The sitting panel of a folding chair rests on two steel crossbars, each 20 mm wide and 15 mm high. With the seat's front pivot as datum, and the line forward from it, which rises 9° in use, taken as level, one bar is centred 150 mm ahead and 10.5 mm below; the other is 137 mm behind and 11 mm above, tilted 13° with its rear edge up. Both have 5.2 mm holes 161 mm either side of the middle for 4.8 mm blind rivets set from below. Rails run along both sides, 362 mm apart, and end 180 mm ahead; beyond them the panel must still pass between legs 399 mm apart. Rivet tails stand out from the rails' inner sides at the front pivot and at the rear one, 132 mm behind it and 33 mm above, and leave 357 mm between them.

A sitter puts 1,200 N on it, sometimes all on the front 80 mm or close to the rear edge. At least 380 mm of depth is wanted, and all the width there is. It stands in rain and hot sun. 200,000 a year.

Between the rails the panel is 355 mm wide, which leaves about 3.6 mm of clearance a side, but only 1.2 mm at the rivet tails, and it widens to 392 mm at the front corners, past the rail ends. Some 50 °C of warming takes up that 1.2 mm, so 355 mm is the most that the moulding may measure when cool. Blow mouldings this wide vary by about 2 mm either way, so the panel as drawn is too wide: SEAT_HALF must come down from 177.5 to 176.5, which makes it 353 mm between the rails. It is 423 mm deep at the middle.

I make it a hollow box in HDPE, extrusion blow moulded with a 2.2 mm wall and 40 mm thick. Six flutes run front to rear underneath, and their floors fuse to the top skin, so they work as ribs across both bars. They taper 18° a side so that the parison can stretch into them. Deep ribs blow thin, so each crossbar gets a groove: the ribs are shallow there, and thicker where they bear. The blown thickness still has to be checked on cut samples.

The top is dished 8 mm, with a dent at the middle of the rear edge to let rain out. The front edge is rounded by 13 mm under the thighs. The four fixing holes are 7 mm, which leaves the rivets 1.1 mm each way as the plastic grows in the sun.

The part in build123d (millimetres):

```python
"""Seat. The origin is on the axis of its front pivot, midway between the rails; z points forward and y down."""

import cmath
import math
from build123d import *

REAR_LEAN = 1.5  # degrees, of the rear legs in the folded chair; it helps to place pivot C
B = -35 + 513j
BC = 74
C = B - BC * cmath.rect(1, math.radians(90 + REAR_LEAN))  # the seat's rear pivot
D = 571j  # the seat's front pivot
RAIL_H = 30
RAIL_Y = 3
RAIL_FRONT = 180
RAIL_BEND = 13
BAR_W = 20
BAR_H = 15
BAR_FRONT = 30  # from the rail's front end; the rear one lies under pivot C
FIX_X = 161
FIX_FLOAT = 7
WALL = 2.2
SEAT_FRONT, SEAT_REAR, WAVE_H, WAVE_HALF = 230, -187, 6, 140
SEAT_HALF, EAR_HALF, EAR_Z = 177.5, 196, 185
CORNER_R, NOSE_R, EDGE_R, NOOK_R = 34, 13, 6, 3
SEAT_Y, SEAT_BOW_R = -22, 1850
SEAT_T = RAIL_Y + RAIL_H / 2 - SEAT_Y  # the underside is level with the rails' at the front
UNDER_Z, UNDER_R = 135, 1450  # where it starts to curve
NECK_D, NECK_DEPTH = 11, 14  # blow neck in the rear edge, over its walls; the hole is 6.6, too small for a finger
DISH = 8
SEAT_STATIONS = (0, 12, 24, 36, 50, 75, 110, 160, 210)  # across the sitting face
POMMEL_H, POMMEL_HALF, POMMEL_L = 5, 110, 190
DENT_H, DENT_HALF, DENT_L = 7, 36, 95
GROOVE_PLAY, GROOVE_DRAFT, GROOVE_R, ROOF_R = 3, 30, 8, 3  # for the crossbars, where the ribs are shallow and blow thick
FLUTES, FLUTE_PITCH, FLUTE_Z, FLUTE_L, FLUTE_W = 6, 52, 14, 352, 5  # hollow ribs underneath, across both crossbars
FLUTE_DRAFT, FLUTE_TILT, FLUTE_RISE, FLUTE_FLOOR_R, FLUTE_R = 18, 4.5, 12, 3, 3.5
FLUTE_WELD, FLUTE_BEAD = 3.5, 0.3  # both skins fuse along a flute's floor, and leave a bead inside


def at(pivot, x=0):
    return Vector(x, pivot.real, pivot.imag)


BARS = (Pos(0, RAIL_Y + (RAIL_H - BAR_H) / 2, RAIL_FRONT - BAR_FRONT),
        Pos(at(C - D)) * Rot(-RAIL_BEND, 0, 0) * Pos(0, (RAIL_H + BAR_H) / 2, 0))
FIXINGS = [bar * Pos(x, -BAR_H / 2, 0) * Rot(-90, 0, 0) for bar in BARS for x in (-FIX_X, FIX_X)]


def sharp(part):
    """The edges at which two faces meet at an angle."""
    normals = {}
    for face in part.faces():
        for edge in face.edges():
            normals.setdefault(edge, []).append(face.normal_at(edge @ 0.5))
    return ShapeList(e for e, n in normals.items() if n[0].get_angle(n[-1]) > 5)


def fade(distance, reach):
    return (1 + math.cos(math.pi * min(abs(distance) / reach, 1))) / 2


def seat_side(z):
    """y of the sitting face along the seat's sides."""
    return SEAT_Y - (EAR_Z - z) ** 2 / (2 * SEAT_BOW_R)


def seat_top(x, z):
    """y of the sitting face: dished, with a pommel at the front and a drain dent at the rear."""
    pommel = POMMEL_H * fade(x, POMMEL_HALF) * fade(z - SEAT_FRONT, POMMEL_L)
    dent = DENT_H * fade(x, DENT_HALF) * fade(z - SEAT_REAR, DENT_L)
    return seat_side(z) + DISH * (1 - (x / SEAT_HALF) ** 2) - pommel + dent


def seat_underside(skin):
    """Side view of all that lies above the underside, which is grooved for both crossbars."""
    with BuildSketch() as groove:
        roof, half = -BAR_H / 2 - skin, BAR_W / 2 + GROOVE_PLAY + skin * math.tan(math.radians(45 - GROOVE_DRAFT / 2))
        mouth = half + SEAT_T * math.tan(math.radians(GROOVE_DRAFT))
        Polygon((roof, half), (roof, -half), (roof + SEAT_T, -mouth), (roof + SEAT_T, mouth), align=None)
        fillet(groove.vertices().group_by(Axis.X)[0], ROOF_R + skin)
    with BuildSketch() as side:
        with BuildLine():
            flat = Line((SEAT_Y + SEAT_T - skin, 2 * SEAT_FRONT), (SEAT_Y + SEAT_T - skin, UNDER_Z))
            bow = JernArc(flat @ 1, flat % 1, UNDER_R - skin, -15)
            Polyline(bow @ 1, (-100, (bow @ 1).Y), (-100, 2 * SEAT_FRONT), flat @ 0)
        make_face()
        for bar in BARS:
            with Locations(Pos(bar.position.Y, bar.position.Z) * Rot(0, 0, bar.orientation.X)):
                add(groove.sketch, mode=Mode.SUBTRACT)
            corners = side.vertices().filter_by(lambda v: abs(v.Y - bar.position.Z) < mouth).sort_by(Axis.Y)
            fillet([corners[0], corners[-1]], GROOVE_R - skin)
    return side.sketch


def seat_slab(depth):
    """All that lies more than depth under the sitting face."""
    across = sorted({s * x for x in SEAT_STATIONS for s in (-1, 1)})
    with BuildPart() as slab:
        for z in range(SEAT_REAR - 15, SEAT_FRONT + 40, 30):
            with BuildSketch(Plane.XY.offset(z)):
                with BuildLine():
                    top = Spline(*[(x, seat_top(x, z) + depth) for x in across])
                    Polyline(top @ 1, (across[-1], SEAT_T), (across[0], SEAT_T), top @ 0)
                make_face()
        loft()
    return slab.part


def seat_flutes(skin):
    grow = 2 * skin / math.cos(math.radians(FLUTE_DRAFT))
    with BuildPart() as flutes:
        for k in range(FLUTES):
            x = (k - (FLUTES - 1) / 2) * FLUTE_PITCH
            with BuildSketch(Plane((x, seat_top(x, FLUTE_Z) - FLUTE_RISE, FLUTE_Z), (1, 0, 0), Vector(0, 1, 0).rotate(Axis.X, -FLUTE_TILT))):
                SlotOverall(FLUTE_L + grow, FLUTE_W + grow, rotation=90)
        extrude(amount=SEAT_T + 20, taper=-FLUTE_DRAFT)
        add(seat_slab(FLUTE_WELD - skin - (FLUTE_BEAD if skin else 0)), mode=Mode.INTERSECT)
        fillet(sharp(flutes.part).filter_by(lambda e: e.center().Y < seat_side(e.center().Z) + SEAT_T / 2), FLUTE_FLOOR_R + skin)
    return flutes.part


def seat_form(skin=0):
    """The seat's outer form, or with skin = WALL the room inside it."""
    side, ear, front, rear, nook = SEAT_HALF - skin, EAR_HALF - skin, SEAT_FRONT - skin, SEAT_REAR + skin, EAR_Z + skin
    with BuildPart() as form:
        add(seat_slab(skin))
        with BuildSketch(Plane.YZ):
            add(seat_underside(skin))
        extrude(amount=250, both=True, mode=Mode.INTERSECT)
        with BuildSketch(Plane.XZ):
            with BuildLine():
                FilletPolyline((ear, nook), (side, nook), (side, rear), (-side, rear), (-side, nook), (-ear, nook),
                               radius=(NOOK_R + skin, CORNER_R - skin, CORNER_R - skin, NOOK_R + skin))
                mirror(FilletPolyline((ear, nook), (ear, front), (WAVE_HALF, front), radius=CORNER_R - skin), Plane.YZ)
                Spline((-WAVE_HALF, front), (0, front + WAVE_H), (WAVE_HALF, front), tangents=((1, 0), (1, 0)))
            make_face()
        extrude(amount=100, both=True, mode=Mode.INTERSECT)
        nose = form.edges().filter_by(lambda e: e.center().Z > nook + 5 and abs((e % 0.5).Y) < 0.9)
        fillet(nose, NOSE_R - skin)
        fillet(sharp(form.part), EDGE_R - skin)
        add(seat_flutes(skin), mode=Mode.SUBTRACT)
        fillet(sharp(form.part).filter_by(lambda e: e.center().Y > seat_top(e.center().X, e.center().Z) + 2 * WALL), FLUTE_R - skin)
    return form.part


SEAT_NECK = Vector(0, seat_top(0, SEAT_REAR) + NECK_DEPTH, SEAT_REAR)

with BuildPart() as seat:
    add(seat_form())
    add(seat_form(WALL), mode=Mode.SUBTRACT)
    with Locations(SEAT_NECK):
        Hole(NECK_D / 2 - WALL, 2 * WALL)
    with Locations(*FIXINGS):
        Hole(FIX_FLOAT / 2, 2 * WALL)

result = seat.part
```
